This bracket carries the foot of a parts washer's gooseneck pipe, so that no bending reaches the plastic elbow below it. It is fixed to the side of the pump housing, a flat upright wall of 1 mm steel.

The pipe stands upright, its axis 22 mm from that wall. Its G1/4 thread, 13.16 mm across, passes down through the bracket. A 24 mm lock washer clamps from above and a nut, 19 mm across flats, from below. The nut's upper face is the height datum.

Along the wall, the tub's side is 39 mm from the pipe's axis one way, and the housing cover's edge 31 mm the other way. The wall is flat for 154 mm above datum. Below datum, keep clear for the elbow and its hose.

The worst steady load is the lid resting on the raised pipe: 25 N down, 160 mm to one side, and 14 N forwards, 350 mm up, or √(4.0² + 4.9²) = 6.3 N m. The pipe can be bent any way, so take this in any direction.

It works wet, in water-based cleaner. Quantity: 20,000 a year.

A 6.3 N m moment has to get from a pipe thread into a wall only 1 mm thick. I use a plain angle of 3 mm DC01, pierced and blanked in a die, then bent once. It is spot-welded to the housing and powder coated with it.

The weakest section runs through the 13.5 mm hole, where 56 - 13.5 = 42.5 mm of width is left. There the stress is 6,300 / (42.5 x 3² / 6) = 99 MPa. At 2 mm it would be 222 MPa, about where DC01 yields.

The upright is 80 mm high and 56 mm wide, to spread the moment over the thin wall. Half that height would double the pull on the welds. The width leaves 3 mm to the housing cover's edge.

The level leg reaches 38 mm from the wall. The 24 mm washer then has 4 mm of flat beyond it at the front, and 4 mm before the bend begins at the back. The bend's inside radius is 3 mm, one thickness. The free corners are rounded to 8 mm.

The model, in FreeCAD:

```python
"""Elbow seat."""

import math

import FreeCAD as App
import Part
from FreeCAD import Vector

UNIT_Y = 100
HOUSING_W = 140
PIPE_Y = 8
SEAT_W, SEAT_H, SEAT_L, SEAT_T, SEAT_R, SEAT_HOLE = 56, 80, 38, 3, 8, 13.5
SEAT_REACH = UNIT_Y - HOUSING_W / 2 - PIPE_Y

t = SEAT_T
x = -SEAT_W / 2

# The bend has inside radius t and outside radius 2 * t about one centre
centre = Vector(x, -2 * t, 2 * t)
diagonal = Vector(0, math.sqrt(0.5), -math.sqrt(0.5))

p1 = Vector(x, -SEAT_L, 0)
p2 = Vector(x, -2 * t, 0)
p3 = Vector(x, 0, 2 * t)
p4 = Vector(x, 0, SEAT_H)
p5 = Vector(x, -t, SEAT_H)
p6 = Vector(x, -t, 2 * t)
p7 = Vector(x, -2 * t, t)
p8 = Vector(x, -SEAT_L, t)

section = Part.Wire([
    Part.LineSegment(p1, p2).toShape(),
    Part.Arc(p2, centre + diagonal * (2 * t), p3).toShape(),
    Part.LineSegment(p3, p4).toShape(),
    Part.LineSegment(p4, p5).toShape(),
    Part.LineSegment(p5, p6).toShape(),
    Part.Arc(p6, centre + diagonal * t, p7).toShape(),
    Part.LineSegment(p7, p8).toShape(),
    Part.LineSegment(p8, p1).toShape(),
])
seat = Part.Face(section).extrude(Vector(SEAT_W, 0, 0))

# Round the free corners of both legs
corners = [
    e for e in seat.Edges
    if abs(abs(e.CenterOfMass.x) - SEAT_W / 2) < 1e-4
    and (abs(e.CenterOfMass.y + SEAT_L) < 1e-4 or abs(e.CenterOfMass.z - SEAT_H) < 1e-4)
]
seat = seat.makeFillet(SEAT_R, corners)

seat = seat.cut(Part.makeCylinder(SEAT_HOLE / 2, t + 2, Vector(0, -SEAT_REACH, -1)))

result = seat
Part.show(result)
```
